Each wastegate actuator clamps its thin piston to the rod between two identical washers, which makes 200,000 a year. The rod has a 4.8 mm tenon beyond an 8 mm shoulder, the piston's middle is 0.8 mm sheet, and a spring presses that sheet from 13.8 mm radius outward while the joint must stand 312 N of thrust. The upper washer lies in a dish 1.5 mm deep, flat to 10.1 mm radius, and must finish flush under a rubber diaphragm that bears on it at 2.2 bar; the lower one sits in damp air.

Without support, the 0.8 mm sheet would span 9.8 mm from the rod's shoulder to the spring. A washer of 20 mm diameter cuts that to 3.8 mm and still lies on the dish's flat floor.

The dish sets the thickness at 1.5 mm, so the upper washer ends level with the piston's crown. The 5 mm hole slips over the tenon.

Rubber is pressed against the upper face, so the outer edge there is rounded to 0.4 mm. A stamping die leaves one rounded edge anyway; that side goes toward the rubber, and tumbling takes the burr off the other. S235 is ample for a flat part under this load. A compound die cuts hole and outline in one stroke, which keeps them concentric, and zinc plating covers the cut edges. One shape serves both places, so they can't be mixed up.

The part in FreeCAD (millimetres):

```python
"""Washer. The edge that the die rounds faces the diaphragm."""

import FreeCAD as App
import Part
from FreeCAD import Vector

TENON_HOLE_D = 5
WASHER_D, WASHER_T, WASHER_EDGE = 20, 1.5, 0.4

disc = Part.makeCylinder(WASHER_D / 2, WASHER_T)
top_edge = max(disc.Edges, key=lambda e: e.CenterOfMass.z)
disc = disc.makeFillet(WASHER_EDGE, [top_edge])

hole = Part.makeCylinder(TENON_HOLE_D / 2, WASHER_T + 2, Vector(0, 0, -1))
result = disc.cut(hole)

Part.show(result)
```
